This case joins the motor of an oscillating knife to the barrel that turns below it; 300 are needed a year. From the barrel's axis at the case's underside, it takes the upper part of a 32 mm bearing pair up to z 9.3, held by a ring with M2.5 screws on 37.5 mm; the crank's axis lies along x at z 26, with a motor flange at x 20 (20 mm spigot, M3 on 28 mm) and opposite it a 35 mm square lid with a 30 mm spigot that holds the crank's third bearing. The rod's 21 mm big end swings 0.5 mm each way and goes in from above; a 40 mm wide cover and a board carrier screw on at z 48, an ear at y 20 or -20 (M4 at x ±12, z 5 and 21), and the crank pushes with up to 200 N, 300 times a second.

A crank with three bearings binds unless they line up. So the 20 mm motor hole and the lid's 30 mm seat are bored in one set-up, through a case milled from a 40 x 40 x 48 mm block of 6061.

The chamber is 24 mm square, which gives the big end 1 mm all round at full throw. It stops 6 mm short of the motor's face, and the motor screws bear on that wall from inside, reached through the lid's opening.

From above, a 26 mm bore lets the rod in and leaves a 3 mm shoulder over the 32 mm bearing seat. An end cap closes it to keep the grease in.

The ear's threads are on both sides, so it can go on either. They are 5.5 mm deep in walls of about 8 mm, and their core holes 6.9 mm. That leaves only 0.7 mm to the bearing seat at z 5, and 1.1 mm to the chamber at z 21, of which a common drill's point would take 1 mm. So the core holes are finished with a flat-bottomed cutter, and their depth has to be watched: 6.9 mm is the most.

The model, in build123d:

```python
"""Crankcase. Its underside, the brief's z 0, stands at z 27 here."""

import math
from build123d import *

RIGHT = (1, 0, 0)
LEFT = (-1, 0, 0)
UP = (0, 0, 1)
DOWN = (0, 0, -1)
SIDES = (-1, 1)
LEAD_IN = 0.5
SHIM = 0.2
PRELOAD_SHIM = 0.1
PITCH = {2.5: 0.45, 3: 0.5, 4: 0.7, 5: 0.8}
CLEARANCE = {2.5: 2.9, 3: 3.4, 4: 4.5, 5: 5.3}
COUNTERBORE = {3: 6, 4: 7.5}
CASE_W = 40
CASE_Z0 = 27
CASE_Z1 = 75
CRANK_Z = 53
CASE_HALF = CASE_W / 2
BARREL_BEARING, BARREL_BEARING_Z, CASE_BORE = (20, 32, 7), 22, 26  # 6804
BARREL_BEARING_TOP = BARREL_BEARING_Z + 2 * BARREL_BEARING[2]
CASE_SEAT_TOP = BARREL_BEARING_TOP + PRELOAD_SHIM + SHIM
NECK_SCREW_PCD = 37.5
NECK_SCREW_ANGLES = (25, 155, 205, 335)
CHAMBER_W = 24
CHAMBER_X = 14
CRANK_HOLE = 20
LID_W, LID_T, LID_PILOT, LID_SPIGOT = 35, 2.5, 30, 2  # its spigot sets the crank's outer bearing in line with the motor
LID_PILOT_FLOOR = LID_T + LID_SPIGOT + 0.5 - CASE_HALF
LID_SCREWS = [(i * 14, k * 14) for i in SIDES for k in SIDES]
EAR_HOLE_X, EAR_HOLE_ZS = 12, (32, 48)
CASE_FACE_HOLES = [(CASE_HALF, s * 16.5, 70) for s in SIDES]
MOTOR_PCD = 28
COVER_SCREWS = [(x, s * 15.7) for x in (-7.5, 2.5) for s in SIDES]
CARRIER_SCREWS = [(16.5, s * 8.5) for s in SIDES]


def polar(r, angle, z=0):
    return (r * math.cos(math.radians(angle)), r * math.sin(math.radians(angle)), z)


def moved(points, way, by=1):
    return [tuple(Vector(p) + Vector(way) * by) for p in points]


def facing(point, way=UP):
    """A place whose Z points the given way; its X is the X of the frame, or its Z where that can't be."""
    across = RIGHT if abs(way[0]) < 1e-9 else UP
    return Location(Plane(point, x_dir=across, z_dir=way))


def bolt_circle(d, z=0, centre=(0, 0), angles=(45, 135, 225, 315)):
    return moved([polar(d / 2, a, z) for a in angles], centre)


def drill(mouths, way, d, depth, lead_in=0):
    """Holes into a face that looks the given way."""
    down = (Align.CENTER, Align.CENTER, Align.MAX)
    with Locations(*[facing(p, way) for p in mouths]):
        Cylinder(d / 2, depth, align=down, mode=Mode.SUBTRACT)
        if lead_in:
            Cone(d / 2, d / 2 + lead_in, lead_in, align=down, mode=Mode.SUBTRACT)


def tap(mouths, way, d, depth):
    """Blind threads, with the core hole two pitches deeper."""
    drill(mouths, way, d, depth)
    drill(mouths, way, d - PITCH[d], depth + 2 * PITCH[d])


def counterbore(seats, way, d, grip, above):
    """Holes for cap screws whose heads bear at the given points."""
    drill(seats, way, CLEARANCE[d], grip)
    drill(moved(seats, way, above), way, COUNTERBORE[d], above)


def about_crank(x, points):
    """Places at that X, from points given across the crank's axis."""
    return [(x, p[0], CRANK_Z + p[1]) for p in points]


with BuildPart() as case:
    with BuildSketch(Plane.XY.offset(CASE_Z0)) as plan:
        Rectangle(CASE_W, CASE_W)
        fillet(plan.vertices().group_by(Axis.X)[0], 1.5)
    extrude(amount=CASE_Z1 - CASE_Z0)
    drill([(0, 0, CASE_Z0)], DOWN, BARREL_BEARING[1], CASE_SEAT_TOP - CASE_Z0, 0.3)
    drill([(0, 0, CASE_Z1)], UP, CASE_BORE, CASE_Z1 - BARREL_BEARING_TOP, LEAD_IN)
    tap(bolt_circle(NECK_SCREW_PCD, CASE_Z0, angles=NECK_SCREW_ANGLES), DOWN, 2.5, 5.5)
    for width, depth in ((CHAMBER_W, CASE_HALF + CHAMBER_X), (LID_W + 0.2, LID_T)):
        with BuildSketch(Plane.YZ.offset(-CASE_HALF)):
            with Locations((0, CRANK_Z)):
                RectangleRounded(width, width, 4.5)
        extrude(amount=depth, mode=Mode.SUBTRACT)
    drill([(LID_T - CASE_HALF, 0, CRANK_Z)], LEFT, LID_PILOT, LID_PILOT_FLOOR + CASE_HALF - LID_T, 0.3)
    drill([(CASE_HALF, 0, CRANK_Z)], RIGHT, CRANK_HOLE, CASE_HALF - CHAMBER_X, LEAD_IN)
    counterbore(about_crank(CHAMBER_X, bolt_circle(MOTOR_PCD)), LEFT, 3, CASE_HALF - CHAMBER_X, CASE_HALF + CHAMBER_X)
    tap(about_crank(LID_T - CASE_HALF, LID_SCREWS), LEFT, 2.5, 6.5)
    tap(CASE_FACE_HOLES, RIGHT, 3, 5)
    tap([(x, y, CASE_Z1) for x, y in COVER_SCREWS + CARRIER_SCREWS], UP, 3, 6)
    for s in SIDES:  # the ear fits on either side, pointing either way
        tap([(k * EAR_HOLE_X, s * CASE_HALF, z) for k in SIDES for z in EAR_HOLE_ZS], (0, s, 0), 4, 5.5)

result = case.part
```
